We need an end fitting for the flexible braid that feeds 250 A from a moving contact to its load terminal. The braid is three bare copper ropes of 25 mm² each. Its supplier can compact and pierce the end to the shape you choose.

The fitting bolts to the front of the terminal, a flat copper bar 20 mm wide, with one M6 bolt and a 14 mm conical washer. Measured from that bolt, the moulded base stands 11 mm away on the upper side. The braid leaves on the lower side, where the terminal's flat ends after 9 mm.

The contactor closes up to 300 times an hour, a million times in its life, and the braid flexes each time. The bolt is undone whenever the contact is changed, and no strand may work loose then. Dusty air at 40 °C. Quantity: 2,000 a year.

Loose strands under a bolt spread and break, so the braid's end goes into a flat sleeve that is pressed tight on it. I cut the sleeve from flat copper tube, drill it and tin it. Nothing has to be formed.

Outside it is 20 × 7 mm, as wide as the terminal. The 1 mm wall leaves 18 × 5 mm inside, about 90 mm² for 75 mm² of copper, so the compacted ropes fill it by some 84 %.

The 6.6 mm hole goes through both walls, and the bolt clamps tube and braid together. It is 9 mm from the upper end. That supports the whole washer and leaves 2 mm to the base.

On the braid's side the tube runs on for 27 mm. About 20 mm of it lies beyond the washer and grips the ropes even when the bolt is out.

Strands that flex over the tube's cut edge would wear and break. So the braid must be ordered compacted over 41 mm: the tube's 36 mm and 5 mm beyond its mouth, where it flares to 20 × 9 mm. It then flexes clear of the edge.

On the terminal's flat it bears over 18 × 16 mm between its rounded edges, less the hole. That is about 254 mm², or 250 / 254 = 1.0 A/mm².

The model, in CadQuery:

```python
"""Shunt end. A flat copper tube, pressed on the braid's pierced end while a pin lines up their holes.

The origin is on the bolt's axis, at the terminal's face; x points up and z to the front.
SHUNT_BOLT and SHUNT_END_X are places along x in the whole contactor; only their differences count here."""

import cadquery as cq

CLEAR = {3: 3.4, 5: 5.5, 6: 6.6, 8: 9, 10: 11, 16: 17.5}  # ISO 273 clearance holes
TERMINAL_W = 20
SHUNT_BOLT = 254
SHUNT_END_X = (227, 263)
SHUNT_END_T = 7
SHUNT_END_R = 2
SHUNT_END_WALL = 1


def flat_end(inset):
    return (
        cq.Workplane("YZ", origin=(SHUNT_END_X[0] - SHUNT_BOLT, 0, SHUNT_END_T / 2))
        .rect(TERMINAL_W - 2 * inset, SHUNT_END_T - 2 * inset)
        .extrude(SHUNT_END_X[1] - SHUNT_END_X[0])
        .edges("|X")
        .fillet(SHUNT_END_R - inset)
    )


bolt_hole = cq.Workplane("XY").circle(CLEAR[6] / 2).extrude(SHUNT_END_T)

result = flat_end(0).cut(flat_end(SHUNT_END_WALL)).cut(bolt_hole)
```
